Two drone batteries lie side by side on a tray and are changed by hand, in the field, without tools. Each is 76 mm wide, 66 mm high and 193 mm long with 5 mm edge radii, weighs 1.95 kg and may be 2 mm over size. They slide in from the tail (+y) on 5 mm foam pads that give in height; straps behind them pull them forward and together. From the hub's centre and the tray's top, their centre lines lie at x = ±41 and their front ends must stop at y = −64.5. Guide and stop those ends; braking can push each pack forward at 3 g. The 2 mm tray has screw holes at (±85, −51.5) and (0, −71.5) for 2.9 × 13 mm tapping screws from below, and a lead grommet, 13 mm across and 1.5 mm high, at (−88, −68). Yearly need: 50.

The packs need a mouth to find, a wall to stop at and a middle face to be pulled against. One frame can do all three, and at 50 a year I print it in PA12 powder.

Each mouth is 78.3 mm wide, for a pack 2 mm over size with 0.3 mm of play. The middle wall is 5.4 mm thick, so a nominal pack drawn inward rests close to its place at x = 41. Toward the tail the last 4 mm flare by 1.2 mm at the sides and top, which lets a pack find its way in blind. The frame is 18 mm long and its outer walls are 2.5 mm.

At 3 g a pack pushes with 1.95 × 9.81 × 3 = 57 N. A cross wall 4 mm thick and 24 mm high takes it low down, near the screws, and leaves the front open above. The screws bite in 12 mm high bosses with 2.3 mm holes. A shallow 14 mm recess clears the grommet's lip.

The part in build123d (millimetres):

```python
"""Pack stop."""

from build123d import *

SERVO_LEAD_HOLE, LEAD_HOLE_D = (-88, -68), 10
PAD_T = 5
PACK, PACK_R, PACK_X, PACK_Y = (76, 193, 66), 5, 41, 32  # 12S 8 Ah packs
PACK_FRONT = PACK_Y - PACK[1] / 2
HOOP_L, HOOP_WALL, HOOP_PLAY, HOOP_FOOT = 18, 2.5, 0.3, 12  # the printed hoops that the packs slide through
HOOP_MOUTH = PACK[0] + 2 + HOOP_PLAY
HOOP_MOUTH_X = PACK_X - HOOP_PLAY + (HOOP_MOUTH - PACK[0]) / 2
HOOP_W = 2 * (HOOP_MOUTH_X + HOOP_WALL) + HOOP_MOUTH
GUIDE_Y, STOP_Y, STOP_WALL = 42, PACK_FRONT + HOOP_L / 2, (4, 24)
GUIDE_SCREWS = [(x, GUIDE_Y) for x in (-85, 85)]
STOP_SCREWS = [(x, STOP_Y + 4) for x, _ in GUIDE_SCREWS] + [(0, PACK_FRONT - 7)]
CUT = Mode.SUBTRACT
Z = Vector(0, 0, 1)


def boss(d, at, way, length, mode=Mode.ADD):
    """A cylinder that starts at a point."""
    add(Solid.make_cylinder(d / 2, length, Plane(at, z_dir=way)), mode=mode)


def bore(d, at, way, depth):
    boss(d, at, way, depth, CUT)


def block(xs, ys, zs, mode=Mode.ADD):
    """A box between two values of each coordinate."""
    add(Solid.make_box(xs[1] - xs[0], ys[1] - ys[0], zs[1] - zs[0], Plane((xs[0], ys[0], zs[0]))), mode=mode)


def span(width, middle=0):
    return middle - width / 2, middle + width / 2


def pack_hoop(y, screws):
    """A frame with a mouth for each pack, flared toward the tail; z counts from the tray."""
    top = PAD_T + PACK[2] + HOOP_PLAY
    front, rear = span(HOOP_L, y)
    with BuildPart() as hoop:
        block(span(HOOP_W), (front, rear), (0, top + HOOP_WALL))
        fillet(hoop.edges().filter_by(Axis.Y).group_by(Axis.Z)[-1], PACK_R + HOOP_WALL)
        for x, at in screws:
            boss(10, (x, at, 0), Z, HOOP_FOOT)
        for x in (-HOOP_MOUTH_X, HOOP_MOUTH_X):
            for at, flare in ((front, 0), (rear - 4, 0), (rear, 1.2)):
                with BuildSketch(Plane.XZ.offset(-at)):
                    with Locations((x, 0)):
                        RectangleRounded(HOOP_MOUTH + 2 * flare, 2 * (top + flare), PACK_R + flare)
            loft(ruled=True, mode=CUT)
    return hoop.part


thick, high = STOP_WALL
with BuildPart() as stop:
    add(pack_hoop(STOP_Y, STOP_SCREWS))
    block(span(HOOP_W), (PACK_FRONT - thick, PACK_FRONT), (0, high))
    bore(LEAD_HOLE_D + 4, (*SERVO_LEAD_HOLE, 0), Z, 2)  # clears the lip of the servo lead's grommet
    for x, y in STOP_SCREWS:
        bore(2.3, (x, y, 0), Z, HOOP_FOOT)

result = stop.part
```
